Two of these blocks, stacked, fill 280 mm of height round the hull of a diving float. Each must give at least 30 N of lift in sea water.

The float carries a camera on one side. To keep it upright, the lift of each block has to act 25 to 35 mm off the hull's axis, toward azimuth -55, within 10 degrees.

From the hull's axis, in mm: the hull is 173 across. Three M6 rods run through the stack on radius 110, at azimuths -90, 30 and 150, and clamp it between washers of 25. Camera cables hang along a plane 122 out, square to azimuth 0.

The block goes to 2,000 m, 200 bar, many times over five years. It is handled on deck and slid over the hull from above. 120 a year.

Ordinary foam would crush at 200 bar, so this is syntactic foam of about 390 kg/m³, milled from slab 140 thick.

The outline is 230 x 305 with 20 mm bevels. Its middle sits 5 mm off the axis both ways, and the corner at azimuth 120 is cut off 113 from the axis. That leaves about 39,500 mm², or 5.5 L, which lifts 5.5 × (1.025 − 0.39) × 9.81 = 34 N. The centre of the area falls 30 mm off the axis at azimuth -56. Balance thus comes from the shape, without extra lead.

The near face lies 120 out, 2 mm short of the cables. The 175 bore clears the hull by 1 mm, so the block slides on. At least 22.5 mm remains between bore and outside, and nearly 9 mm outside the rod hole at azimuth 150.

Rod holes are 12 mm for M6 rods. The play takes up small errors in the stack, and the 25 mm washers still cover them.

The model, in build123d:

```python
"""Foam block."""

import math
from collections import namedtuple
from build123d import *

BASE = (Align.CENTER, Align.CENTER, Align.MIN)
CUT = Mode.SUBTRACT
DOWN = (0, 0, -1)
DRILL_POINT = 0.3  # of the diameter, at 118 degrees
ROD_AZ = (-90, 30, 150)
ROD_R = 110
FOAM_X, FOAM_Y, FOAM_BEVEL, FOAM_BORE_R = 230, 305, 20, 87.5
FOAM_AT = (5, -5)  # its middle lies off the hull's axis, so that it lifts on the camera's side
FOAM_H = 140
ROD_HOLE_D = 12
FOAM_CUT_AZ, FOAM_CUT_AT = 120, 113  # the corner behind the hull is left off, which balances the camera


def polar(az, r, z=0):
    return Vector(r * math.cos(math.radians(az)), r * math.sin(math.radians(az)), z)


def facing(at, way):
    return Plane(at, z_dir=way).location


Bore = namedtuple("Bore", "at along d depth end ream tap pitch tap_depth", defaults=("point", 0, 0, 0, 0))


def through(at, along, d, depth):
    return Bore(Vector(at), Vector(along), d, depth, "through")


def drill(holes):
    """Cuts a table of holes into the part that is being built."""
    for hole in holes:
        with Locations(facing(hole.at, hole.along)):
            Cylinder(hole.d / 2, hole.depth, align=BASE, mode=CUT)
            if hole.tap:
                Cylinder(hole.tap / 2, hole.tap_depth, align=BASE, mode=CUT)
            if hole.end == "point":
                with Locations((0, 0, hole.depth)):
                    Cone(hole.d / 2, 0, DRILL_POINT * hole.d, align=BASE, mode=CUT)


def rod_holes(height):
    return [through(polar(az, ROD_R, height), DOWN, ROD_HOLE_D, height) for az in ROD_AZ]


def foam_slab():
    with BuildSketch() as slab:
        with Locations(FOAM_AT):
            Rectangle(FOAM_X, FOAM_Y)
        chamfer(slab.vertices(), FOAM_BEVEL)
    return slab.sketch


def foam_outline():
    with BuildSketch() as outline:
        add(foam_slab())
        with Locations(Rot(0, 0, FOAM_CUT_AZ) * Pos(FOAM_CUT_AT, 0)):
            Rectangle(FOAM_X, 2 * FOAM_Y, align=(Align.MIN, Align.CENTER), mode=CUT)
        Circle(FOAM_BORE_R, mode=CUT)
    return outline.sketch


with BuildPart() as block:
    extrude(foam_outline(), FOAM_H)
    drill(rod_holes(FOAM_H))

result = block.part
```
